Two of these grip the outer end of a drone's arm tube, 22 mm either side of the motor's axis, and carry the plates above and below. Datum: the tube's axis at this part's mid-plane.

1. The tube is 24.95 mm outside with a 1 mm carbon wall. It has a 2.8 mm hole in its top at the mid-plane, for a safety screw: 3 mm head, 5 mm of M3 thread, then a 3 mm plain point, 2 mm across.
2. The upper plate is 3.2 mm thick, with 3.4 mm holes 15.5 mm either side and a 6 mm hole between them. The motor lies flat on it. The lower plate, 2 mm thick, has only the two outer holes.
3. An M4 motor screw's head, 7 mm across and 4 high, plus a washer no wider, hangs under the upper plate, over the tube, 7 mm from the mid-plane toward the motor.
4. Each clamp takes half the 24.5 N lift. It must turn on the tube for levelling, then hold.
5. One part fits both places, outdoors; 3,600 a year.

The hanging M4 head fixes the height. With its washer it needs nearly 5 mm over the tube, so the clamp stands 36 mm high, which leaves 5.5 mm. The head would also cut 0.5 mm into an 8 mm thick clamp, so each face has a shallow scallop. Having one on both faces lets the same part serve on either side of the motor.

For levelling, the clamp is one piece with a slit on one side. Slack, it turns on the tube; one bolt, through the lower plate, then pinches it. The slit is 0.6 mm wide and shuts before the bolt can crush the thin wall.

The safety screw sits on the clamp's top face. Its 3 mm head lies inside the 3.2 mm upper plate, clear of the motor. The 5.5 mm of metal beneath holds all of its thread.

It is 6061-T6, sawn from flat bar, milled in three set-ups and slit last. It is then anodised, as bare aluminium corrodes against carbon outdoors.

CAD program (build123d, mm):

```python
"""Motor clamp. Carries the motor plate and the lower plate; the tube enters from -x."""

from build123d import *

PLATE_T = 2  # lower plate
M3, M3_PITCH, M3_CLEAR = 3, 0.5, 3.4
THREAD_DEPTH, PILOT_DEPTH = 7.5, 9.5  # blind M3 holes
BOLT_L = 25  # pinches the clamp, at 0.4 N m over its thread lock's running torque
TUBE_D = 25  # seats are bored H8
CLAMP_W = 38
CLAMP_BOLT_PITCH = 31  # across the tube
CLAMP_SPLIT = 0.6  # half closes as the clamp grips, and shuts before a bolt can crush the tube
LEAD_IN = 0.5
MOTOR_CLAMP_L = 8
MOTOR_CLAMP_H = 36  # leaves 5.5 over the tube, for the head and washer of a motor's M4 screw
MOTOR_CLAMP_PITCH = 44
SCALLOP_D, SCALLOP_DEPTH = 8, 7  # room for such a head beside the clamp
BACK_HOLE, SLIT_HOLE = (0, -CLAMP_BOLT_PITCH / 2), (0, CLAMP_BOLT_PITCH / 2)  # of a motor clamp
ROOT_BOLT_DEPTH = BOLT_L + 3 * M3_PITCH  # to the end of the hole's tapped thread, from the lower plate's underside
MOTOR_BOLT_DEPTH = ROOT_BOLT_DEPTH - PLATE_T
LOCK_SEAT = MOTOR_CLAMP_H / 2  # tube axis to the safety screw's head
MOTOR_HOLES_TO = 30


def clamp_section(height):
    """A clamp of this height before it is bored, slit toward +y; the tube's axis is the x axis."""
    with BuildSketch(Plane.YZ) as section:
        Rectangle(CLAMP_W, height)
        Rectangle(CLAMP_W / 2, CLAMP_SPLIT, align=(Align.MIN, Align.CENTER), mode=Mode.SUBTRACT)
    return section.sketch


def on_top(height, places):
    """Where holes go down into a clamp of this height."""
    return [Pos(x, y, height / 2) for x, y in places]


def on_underside(height, places):
    """Where holes go up into it."""
    return [Pos(x, y, -height / 2) * Rot(180, 0, 0) for x, y in places]


end, top, seat = MOTOR_CLAMP_L / 2, MOTOR_CLAMP_H / 2, TUBE_D / 2
with BuildPart() as clamp:
    extrude(clamp_section(MOTOR_CLAMP_H), end, both=True)
    # Tube seat with its lead-in
    with BuildSketch():
        Polygon((-end, 0), (end, 0), (end, seat), (LEAD_IN - end, seat), (-end, seat + LEAD_IN), align=None)
    revolve(axis=Axis.X, mode=Mode.SUBTRACT)
    # A scallop in each face, so that one clamp serves on either side of the motor
    with BuildSketch(Plane.XY.offset(top)):
        with GridLocations(MOTOR_CLAMP_PITCH - MOTOR_HOLES_TO, 0, 2, 1):
            Circle(SCALLOP_D / 2)
    extrude(amount=-SCALLOP_DEPTH, mode=Mode.SUBTRACT)
    # Threads for the safety screw and for both plates' screws
    with Locations((0, 0, LOCK_SEAT)):
        Hole(M3 / 2, LOCK_SEAT)
    with Locations(*on_top(MOTOR_CLAMP_H, [BACK_HOLE, SLIT_HOLE]), *on_underside(MOTOR_CLAMP_H, [BACK_HOLE])):
        CounterBoreHole((M3 - M3_PITCH) / 2, M3 / 2, THREAD_DEPTH, PILOT_DEPTH)
    # The bolt passes the lower jaw and draws on the upper
    with Locations(*on_underside(MOTOR_CLAMP_H, [SLIT_HOLE])):
        CounterBoreHole(M3 / 2, M3_CLEAR / 2, top, MOTOR_BOLT_DEPTH)
        Hole((M3 - M3_PITCH) / 2)

result = clamp.part
```
